- Turns the stroke of a gripper's piston into the opposite travel of two jaws, and keeps them centred.
- Datum: middle of the pivot axis, which runs along x; piston travel along y; z up. Millimetres.
- Pivot: hardened pin, 3 x 22, between housing faces 18.08 apart.
- Housing, centred on the pivot in x and y: a pocket 7 wide (y) from z -2.9 to 9.3, 6 wide above that; below it, a window 6.8 (x) by 4.9 (y) leads down to the piston.
- Piston: slot 6.5 (x) by 4.85 (y), 5 high, centred at z -11; pushes with 90 N either way over 4.9.
- Jaws: hardened, each with a slot underneath, 2.65 wide, from z 6.9 to 9.7, at 40° to y and mirrored, outward towards -y. Along y = 0 the slots' centres move from x = ±8 to ±5 as the jaws close.
- A fixed 2.5 screw runs along y at x 0, z 5.4.
- One jaw may take the whole force.
- Greased; 6,000 a year.

The screw over the pivot forces a forked shape: a T with a tower on each side. Investment casting forms it in 42CrMo4, tough in bar and leg; only the teeth are induction hardened.

The teeth stand at x = ±6.5, midway along the slots' travel, so the swing is equal both ways. On an 8.6 mm arm it is 12.3° each way. The lower arm is 11.1 mm, which keeps the toe within 0.2 mm of the piston's axis.

Each 2.5 mm tooth has flanks crowned to 3 mm radius. Straight along their length, they would bear on a line: about 610 MPa at mid-swing with 91 N per jaw, 860 MPa if one takes all. That would hold only near mid-swing. Leaning skews the flank in its slot, by 0.65° at the ends, and a sharp corner would then take the load, at an estimated 2,000 MPa or more. So each flank is also crowned along its length, to 60 mm radius. Leaning moves the contact by up to 60 x 0.0113 = 0.7 mm, always towards the same end, so the crown's top stands 0.3 mm short of the flank's middle, and the contact ends about as far past it. It stays off the corners of tooth and slot, at about 1,340 MPa, or 1,690 MPa if one takes all, short of yield in the hardened teeth.

The toe is 4.6 mm thick and crowned, but the leg above narrows to 2.1 mm; at full thickness it would hit the slot's edge when leaning. The leg sees 90 x 7.6 / 4.4 = 155 MPa. The 18 mm bar is faced, and reamed to 3.03 mm for the pin.

The model, in CadQuery:

```python
"""Rocker."""

from math import cos, radians, sin, sqrt
import cadquery as cq

EDGE_R = 0.3
LEAD_IN = 0.3
PIVOT_D = 3
LOWER_ARM, UPPER_ARM = 11.1, 8.6
ROCKER_W, ROCKER_T, ROCKER_R, END_STOCK = 18, 4.8, 1, 0.4
BAR_BELOW, BAR_ABOVE = 2.4, 3.2  # from the pivot; the middle cross screw passes over the bar
TOWER_W, TOWER_H, TOWER_TIP_T = 5, 9.4, 1.9
LEG_W, LEG_T, LEG_ROOT, LEG_RAMP = 6, 2.1, 1.5, 2
TOE_T, TOE_L, TOE_R = 4.6, 1.4, 5  # crowned flanks
PIVOT_HOLE_D = 3.03  # reamed: a running fit on the bought pin
TOOTH_X = (ROCKER_W - TOWER_W) / 2
TOOTH_T, TOOTH_NECK_T, TOOTH_ROOT, CROWN_R, ROOT_R = 2.5, 2.1, 5.8, 3, 1
BOW_R, BOW_TOP, BOW_ARC = 60, 0.7, 10  # each flank's lengthwise crown: radius, its top's distance from the tooth's middle, and the cut's sweep in degrees
SLOT_ANGLE = 40
SLOT_ALONG = (sin(radians(SLOT_ANGLE)), -cos(radians(SLOT_ANGLE)), 0)  # of the right jaw, outward
SLOT_ACROSS = (-SLOT_ALONG[1], SLOT_ALONG[0], 0)


def rocker_outline():
    """The T, with stock on the gated end of the bar."""
    w, leg, tower, end = ROCKER_W / 2, LEG_W / 2, ROCKER_W / 2 - TOWER_W, -LOWER_ARM - TOE_L
    right, left = ([(leg, end), (leg, -BAR_BELOW), (out, -BAR_BELOW), (out, TOWER_H), (tower, TOWER_H), (tower, BAR_ABOVE)] for out in (w + END_STOCK, w))

    def inner(e):
        return abs(e.Center().x) < w - 1 and abs(e.Center().z) < TOWER_H - 1

    def outer(e):
        x, z = e.Center().x, e.Center().z
        return z < end + 0.01 or z > TOWER_H - 0.01 or (abs(x) > w - 1 and z < 0)

    return (
        cq.Workplane("XZ")
        .polyline(right + [(-x, z) for x, z in reversed(left)])
        .close()
        .extrude(ROCKER_T, both=True)
        .edges("|Y").filter(inner).fillet(ROCKER_R)
        .edges("|Y").filter(outer).fillet(EDGE_R)
    )


def rocker_casting():
    """The rocker as cast, about its pivot: tapered towers, a waisted leg and a crowned toe."""
    r, waist = ROCKER_T / 2, LEG_T / 2
    rim = TOE_T / 2 - TOE_R + sqrt(TOE_R ** 2 - TOE_L ** 2)
    low, high = -LOWER_ARM - TOE_L, -LOWER_ARM + TOE_L
    return (
        cq.Workplane("YZ")
        .moveTo(0, low)
        .lineTo(rim, low)
        .threePointArc((TOE_T / 2, -LOWER_ARM), (rim, high))
        .lineTo(waist, high + LEG_RAMP)
        .lineTo(waist, -LEG_ROOT - LEG_RAMP)
        .lineTo(r, -LEG_ROOT)
        .lineTo(r, BAR_ABOVE)
        .lineTo(TOWER_TIP_T / 2, TOWER_H)
        .lineTo(0, TOWER_H)
        .mirrorY()
        .extrude(ROCKER_W, both=True)
        .edges("|X")
        .filter(lambda e: abs(abs(e.Center().y) - waist) < 0.01)
        .fillet(LEG_RAMP)
        .intersect(rocker_outline())
    )


def tooth_flanks():
    """What is milled off the right tower, on both sides of its tooth."""
    neck, out, rise = TOOTH_NECK_T / 2, TOWER_W, sqrt(CROWN_R ** 2 - (CROWN_R - (TOOTH_T - TOOTH_NECK_T) / 2) ** 2)
    low, high = UPPER_ARM - rise, UPPER_ARM + rise
    tooth, hub = cq.Plane((TOOTH_X, 0, 0), SLOT_ACROSS, SLOT_ALONG), TOOTH_T / 2 - BOW_R
    # One side's cut, swept round its hub so that the flank is crowned along its length too
    side = (
        cq.Workplane("XY", origin=(-hub, 0, 0))
        .moveTo(neck + ROOT_R, TOOTH_ROOT)
        .lineTo(out, TOOTH_ROOT)
        .lineTo(out, high)
        .lineTo(neck, high)
        .threePointArc((TOOTH_T / 2, UPPER_ARM), (neck, low))
        .lineTo(neck, TOOTH_ROOT + ROOT_R)
        .tangentArcPoint((neck + ROOT_R, TOOTH_ROOT), relative=False)
        .close()
        .revolve(BOW_ARC, (hub, 0, 0), (hub, 1, 0))
        .rotate((0, 0, 0), (0, 1, 0), -BOW_ARC / 2)
        .translate((hub, 0, BOW_TOP))
    )
    flanks = side.union(side.rotate((0, 0, 0), (0, 1, 0), 180))
    return cq.Workplane(obj=flanks.val().moved(cq.Location(tooth)))


casting, flanks = rocker_casting(), tooth_flanks()
rocker = casting.cut(flanks).cut(flanks.mirror("YZ"))
# Faced end and pivot bore
result = (
    rocker.intersect(cq.Workplane("XY").box(ROCKER_W, 2 * ROCKER_T, 4 * LOWER_ARM))
    .copyWorkplane(cq.Workplane("YZ", origin=(ROCKER_W / 2, 0, 0)))
    .pushPoints([(0, 0)])
    .cskHole(PIVOT_HOLE_D, PIVOT_D + 2 * LEAD_IN, 90)
)
```
